The rotor of a flail mower is belt-driven from a hydraulic motor. Design the pulley on the motor's shaft.
- Motor: 2,800 rpm in either direction, 72 N m rated, 107 N m peak.
- Rotor: 2,500 rpm, on a pulley of 140 mm pitch diameter with three SPA grooves 15 mm apart. The middle groove lies 25 mm outward from the shoulder of the motor's shaft, and the two pulleys must line up.
- Shaft: 24.94 mm diameter and 49 mm long from its shoulder, with an 8 × 7 × 40 mm round-ended key in a seat 4 mm deep. An M12 screw and a washer of 52 mm diameter clamp the pulley against the shoulder.
- Room: a cover lies 78 mm from the shoulder; the washer and the screw's head take 17 mm of that.
- Dust and chaff get in. 150 a year.

The speeds fix the size: 140 × 2,500 / 2,800 = 125 mm of pitch diameter, which makes 130.5 mm outside. Cast iron suits it. It turns well, its grooves wear slowly, and at 2,800 rpm the rim runs at only 19 m/s.

The pulley is turned from the solid, with three SPA grooves 14 mm deep and 15 mm apart. A width of 50 mm leaves a land of 3.6 mm outside the last groove. It is also 1 mm more than the shaft's length, so the washer clamps the pulley and not the shaft's end. With washer and screw it fills 67 of the 78 mm.

The 25 mm bore has a broached keyway, 8 mm wide and 15.8 mm from the centre to its floor. At peak torque the key carries 107 / 0.0125 = 8.6 kN. Over 32 × 3 mm of straight flank that is 89 MPa, in both directions. Chamfers of 1 mm ease it onto the shaft.

The model, in CadQuery:

```python
"""Motor pulley."""

import math
import cadquery as cq

GROOVES = 3
GROOVE_PITCH = 15
MOTOR_PULLEY = 125
PULLEY_W = 50


def vee(r, z, depth):
    """The section of an SPA belt or groove on the pitch radius r, from its outer edge inward."""
    top, lean = r + 2.75, math.tan(math.radians(19))
    return [(top, z - 6.35), (top - depth, z - 6.35 + depth * lean), (top - depth, z + 6.35 - depth * lean), (top, z + 6.35)]


GROOVE_Z = [PULLEY_W / 2 + (k - 1) * GROOVE_PITCH for k in range(GROOVES)]


def pulley(d, bore, key_w, key_to):
    top, r = d / 2 + 2.75, bore / 2
    profile = [
        (r + 1, 0),
        (top - 1, 0),
        (top, 1),
        *[point for z in GROOVE_Z for point in vee(d / 2, z, 14)],
        (top, PULLEY_W - 1),
        (top - 1, PULLEY_W),
        (r + 1, PULLEY_W),
        (r, PULLEY_W - 1),
        (r, 1),
    ]
    keyway = cq.Workplane("XY").box(key_to, key_w, PULLEY_W, centered=(False, True, False))
    return (
        cq.Workplane("XZ")
        .polyline(profile)
        .close()
        .revolve(360, (0, 0, 0), (0, 1, 0))
        .cut(keyway)
    )


result = pulley(MOTOR_PULLEY, 25, 8, 15.8)
```
